In a powered leg brace, this rocker passes a crank's motion on to the knee. It swings through 54 degrees on a hip axle, running on a bush 23 mm in outside diameter. Measured from the axle, forward and up, two posts with 16 mm spigots 9.5 long leave it at (5.7, 54.7) and (-38.2, 39.6). They tie it to a second plate on the far side of the hip. A rod pulls on the first post with up to 6.5 kN, and all of its torque passes through this part. A 15 mm pin at (65, 30) drives the knee rod with up to 4.8 kN. The mechanism runs indoors, enclosed, and 600 are needed each year.

All the forces act square to the axle. The rod pulls on the first post 34.5 mm from this plate's middle, but the second plate has its own bush on the axle, 72 mm from this one, and the pair takes up the tilt. So a flat plate does the job: 10 mm S355, laser-cut. The 9.5 mm spigots then end 0.5 mm below its face, and a screw and washer can draw the plate tight against the posts' shoulders.

The knee pin is 71.6 mm from the axle, so 4.8 kN gives at most 344 N m. Taken by the 40 mm hub alone, less its 23 mm bore, that is 159 MPa. I also fill the triangle between hub, knee pin and first post, so the load goes from post to pin without all passing round the bore. The metal round the holes is 8.5 mm at the hub, 7.5 at the pin and 6 at the posts.

Laser-cut holes aren't good enough for fits. The pin's hole is reamed before the pin is welded in. The bush and post bores are reamed afterwards, so welding can't spoil them.

CAD program (build123d, mm):

```python
"""Bell crank."""

from math import acos, atan2, cos, degrees, dist, radians, sin, tan
from build123d import *

Y = (0, 1, 0)
Z = (0, 0, 1)
SIDE = Plane.XZ
INNER_T = 10
PIVOT_D = 15
BELL_ARM = 55
BELL_ANGLE = 84
YOKE_SPREAD = 50
YOKE_POST = 25
YOKE_SPIGOT = (16, INNER_T - 0.5)
KNEE_LEVER = (65, 30)


def ahead(start, length, angle):
    """The point at that distance and angle from start, in the side view."""
    return start[0] + length * cos(radians(angle)), start[1] + length * sin(radians(angle))


def heading(start, end):
    return degrees(atan2(end[1] - start[1], end[0] - start[0]))


def rounded(corners):
    """A face through corners (x, y) or (x, y, radius)."""
    edges, ends = [], []
    for before, here, after in zip(corners[-1:] + corners, corners, corners[1:] + corners[:1]):
        point, radius = Vector(*here[:2]), here[2] if len(here) > 2 else 0
        back, on = ((Vector(*other[:2]) - point).normalized() for other in (before, after))
        half = radians(back.get_angle(on)) / 2
        ends.append((point + back * (radius / tan(half)), point + on * (radius / tan(half))))
        if radius:
            edges.append(Edge.make_three_point_arc(ends[-1][0], point + (back + on).normalized() * (radius / sin(half) - radius), ends[-1][1]))
    edges += [Edge.make_line(a[1], b[0]) for a, b in zip(ends, ends[1:] + ends[:1]) if (a[1] - b[0]).length > 1e-6]
    face = Face(Wire(edges))
    return face if face.normal_at().Z > 0 else -face


def lever(*eyes):
    """The outline round eyes (x, y, radius), each joined to the first by tangents."""
    with BuildSketch() as sketch:
        for eye in eyes:
            with Locations(eye[:2]):
                Circle(eye[2])
        for eye in eyes[1:]:
            way, spread = heading(eyes[0], eye), degrees(acos((eyes[0][2] - eye[2]) / dist(eyes[0][:2], eye[:2])))
            add(rounded([ahead(e, e[2], way + s * spread) for e, s in ((eyes[0], -1), (eye, -1), (eye, 1), (eyes[0], 1))]))
    return sketch.sketch


def holes(diameter, points, axis=Z, length=2000):
    """Holes along axis, each reaching half the length to both sides of its point."""
    with Locations(*[Plane(point, z_dir=axis) for point in points]):
        Cylinder(diameter / 2, length, mode=Mode.SUBTRACT)


def across(points, y=0):
    """Points of the side view, at y."""
    return [(x, y, z) for x, z in points]


YOKE_POSTS = [ahead((0, 0), BELL_ARM, BELL_ANGLE + turn) for turn in (0, YOKE_SPREAD)]


def yoke_outline(hub):
    """The outline round the axle and both posts, which the second plate shares but for its hub's radius; the rod pulls on the first post, between the two plates."""
    eyes = [(*post, YOKE_POST / 2 + 1.5) for post in YOKE_POSTS]
    return [lever((0, 0, hub), *eyes), lever(*eyes), rounded([(0, 0), *YOKE_POSTS])]


with BuildPart() as bell:
    with BuildSketch(SIDE):
        add([*yoke_outline(20), lever((0, 0, 20), (*KNEE_LEVER, 15)), rounded([(0, 0), KNEE_LEVER, YOKE_POSTS[0]])])
    extrude(amount=INNER_T / 2, both=True)
    holes(23, [(0, 0, 0)], Y)
    holes(YOKE_SPIGOT[0], across(YOKE_POSTS), Y)
    holes(PIVOT_D, across([KNEE_LEVER]), Y)

result = bell.part
```
